- Pins the removable yoke of a current transformer to its body. The fitter takes it out and refits it with ordinary hand tools.
- The yoke is a hollow plastic case, 37 mm deep, with 3 mm walls and 5.3 mm holes right through. It must not be squeezed, however hard the fitter tightens.
- Inside, two lugs of the body with 5.3 mm holes lie 11 to 15.2 mm either side of mid-depth.
- Each lug pulls sideways with 265 N, and the yoke's walls hold against it.
- Nothing may stand more than 10 mm above either face.
- Indoors; must not shake loose. 40,000 a year.

A plain through-bolt would clamp the hollow case, so this is a shoulder screw. Its 5 mm shoulder is 37.5 mm long, half a millimetre more than the yoke is deep. A self-locking M4 nut tightens against the shoulder's end and leaves the plastic free.

The lugs pull about 3.9 mm inside the middle of the walls, so the shank bends under 265 × 3.9 = 1030 N·mm. On 5 mm that is 84 MPa, modest for cold-headed C10C. The smooth shank also bears better on plastic holes than a thread would.

At 40,000 a year, heading and thread rolling waste almost no steel. The M4 end has 6.5 mm of thread behind a 1 mm relief, and the screw stands 8 mm out of the far face. The head is 9.5 mm wide and 3.7 high, with a slot for a plain screwdriver. Zinc plating is enough indoors.

The part in CadQuery (millimetres):

```python
"""Joint screw. Slotted shoulder screw: a plain pin through yoke and lugs, with an M4 end for the nut."""

import cadquery as cq

DEPTH = 37
THREAD = 4
JOINT_SCREW_L, SHOULDER_L = 45, DEPTH + 0.5  # the nut tightens on the shoulder, and can't squeeze the hollow yoke
RELIEF_D, RELIEF_L, DRIVE_W, DRIVE_H = 3.1, 1, 1.2, 1.6
SCREW_D = 5
HEADS = {4: (8, 3.1), 5: (9.5, 3.7)}
HEAD_D = HEADS[SCREW_D][0]

high = HEADS[SCREW_D][1]
screw = (
    cq.Workplane("XY")
    .circle(HEAD_D / 2).extrude(high)
    .faces(">Z").edges().fillet(high / 2)
    .faces("<Z").workplane().circle(SCREW_D / 2).extrude(SHOULDER_L)
    .faces("<Z").workplane().circle(RELIEF_D / 2).extrude(RELIEF_L)
    .faces("<Z").workplane().circle(THREAD / 2).extrude(JOINT_SCREW_L - SHOULDER_L - RELIEF_L)
    .faces("<Z").edges().chamfer(THREAD / 10)
)
slot = (
    cq.Workplane("XY", origin=(0, 0, high - DRIVE_H))
    .box(HEAD_D, DRIVE_W, DRIVE_H, centered=(True, True, False))
)

result = screw.cut(slot)
```
